- Joins two parallel plates into a stiff frame. In some places an arm or a carriage also turns on it, in a cable-climbing robot.
- The plates are 10 mm aluminium, with inner faces 140 mm apart. Each has a round seat 12 mm wide and 3 mm deep, with a 0.5 mm chamfer at its mouth, and a 6.6 mm hole through the 7 mm behind it.
- Worst place: a rocker's pivot. Two polymer bushes of 12.04 mm bore sit just inside the plates, their middles about 8 mm from the seats' middles. Together they load the shaft with 1,600 N while it swings by up to 14°.
- The plates must come off for service.
- Wet outdoors, no grease.
- 120 a year; one design for all six places in the robot.

The two seats fix the length: 140 + 2 x 3 = 146 mm. The shaft bottoms in both, so the screws pull the plates against its ends and it sets their distance.

Polymer bushes without grease want a smooth shaft that doesn't rust. I take 303 stainless bar, which also cuts and taps easily, ground centreless to 11.96 mm. That slides into the 12 mm seats and runs with 0.08 mm in the bushes. One plain diameter from end to end suits centreless grinding and all six places.

Each end has an M6 thread 12 mm deep for a screw through the plate's hole, and a 0.5 mm chamfer to find the seat. At the pivot each end carries 800 N at 8 mm, or 6.4 N m. With the thread's bore taken off, that is about 41 N/mm², and the seat's wall, which touches the shaft over only 2 mm between the seat's chamfer and the shaft's, bears 800 / (12 x 2) = 33 N/mm². Both are low for these metals.

The part in OpenSCAD (millimetres):

```openscad
// Cross shaft.

$fn = 96;

GAUGE = 70;
CROSS_D = 12;
CROSS_SEAT = 3;
PITCH = 1;

diameter = CROSS_D - 0.04;
length = 2 * (GAUGE + CROSS_SEAT);
size = 6;
depth = 12;
chamfer = 0.5;
eps = 0.01;


// Hole down from z = 0.
module drill(diameter, depth) {
    translate([0, 0, -depth])
        cylinder(d = diameter, h = depth + eps);
}

// Blind thread, drilled three pitches deeper.
module tap(size, depth) {
    drill(size, depth);
    drill(size - PITCH, depth + 3 * PITCH);
}

module shaft() {
    r = diameter / 2;
    rotate_extrude()
        polygon([
            [0, 0],
            [r - chamfer, 0],
            [r, chamfer],
            [r, length - chamfer],
            [r - chamfer, length],
            [0, length]
        ]);
}


difference() {
    shaft();
    translate([0, 0, length]) tap(size, depth);
    rotate([180, 0, 0]) tap(size, depth);
}
```
